We need 4,000 small plain bearings a year for the jaw pivots of an air gripper. Each carries one end of a hardened shaft, 2.99 mm in diameter, that swings back and forth through about 93 degrees in grease.

The bearing sits in an aluminium plate 5.95 mm thick, whose hole we will bore to suit you, from the jaw's side if you wish. The hole's centre is only 3.25 mm from the plate's edge. A steel jaw runs against the plate's inner face and must bear on the plate, not on your part. The bearing must not work its way out of the plate's outer face. In half of the bearings the shaft ends 0.2 mm short of that face, with a 0.3 mm chamfer; in the others it runs right through.

The load is about 190 N across the shaft in normal use and 371 N at worst. Play at the shaft is magnified at the fingers. Temperature runs from 5 to 80 °C.

The plate's edge settles the outside diameter. At 4.5 mm nominal, 1 mm of aluminium remains beside the hole and the bush still has a wall of 0.76 mm. So thin a rim will not stand a heavy press, so the bush is drawn at 4.516 mm for a light one. Its 3 mm bore is sized again after pressing, because the press closes it.

Phosphor bronze runs well on a hardened shaft in grease. With the shaft right through the bore, the pressure at the worst load is 371 / (3 × 5.35) = 23 MPa. Where the shaft stops short, its chamfer leaves 5.05 mm to bear, and the pressure is 371 / (3 × 5.05) = 24 MPa.

A 4.85 mm flange, 0.5 mm thick, stops the bush from moving outward, and the jaw traps it on the other side. The plate's hole must be bored 4.5 H6, with a seat for the flange from the jaw's side, 4.9 mm in diameter and 0.6 mm deep; beside the seat 0.8 mm of aluminium remains. That depth leaves the flange 0.1 mm below the plate's inner face, so the plate takes the thrust. The length of 5.85 mm then brings the bush's other end flush with the outer face. The bush is turned complete from bar, with a 0.3 mm lead at the end that enters first.

The part in FreeCAD (millimetres):

```python
"""Pivot bush."""

import FreeCAD as App
import Part
from FreeCAD import Vector

EDGE = 0.2  # edge break
LEAD = 0.3  # lead-in of seats and bores
THICKNESS = 22
NECK_THICKNESS = 10.1
CHEEK_THICKNESS = (THICKNESS - NECK_THICKNESS) / 2
BUSH, BUSH_LENGTH = 4.5, CHEEK_THICKNESS - 0.1
BUSH_PRESS = 0.016  # the middle of p6, in H6: a light press, for the 1 mm wall beside it; the bore is ball-sized afterwards
FLANGE = 4.85
FLANGE_THICKNESS = 0.5
SHAFT = 3


def rims(part, diameter, *heights):
    """The circular edges of that diameter at these heights."""
    return [e for e in part.Edges
            if isinstance(e.Curve, Part.Circle)
            and abs(2 * e.Curve.Radius - diameter) < 1e-4
            and any(abs(e.Curve.Center.z - z) < 1e-4 for z in heights)]


bush = Part.makeCylinder((BUSH + BUSH_PRESS) / 2, BUSH_LENGTH)
bush = bush.fuse(Part.makeCylinder(FLANGE / 2, FLANGE_THICKNESS)).removeSplitter()
bush = bush.cut(Part.makeCylinder(SHAFT / 2, BUSH_LENGTH + 2, Vector(0, 0, -1)))
bush = bush.makeChamfer(LEAD, rims(bush, BUSH + BUSH_PRESS, BUSH_LENGTH) + rims(bush, SHAFT, 0))
bush = bush.makeChamfer(EDGE, rims(bush, SHAFT, BUSH_LENGTH))

result = bush
Part.show(result)
```
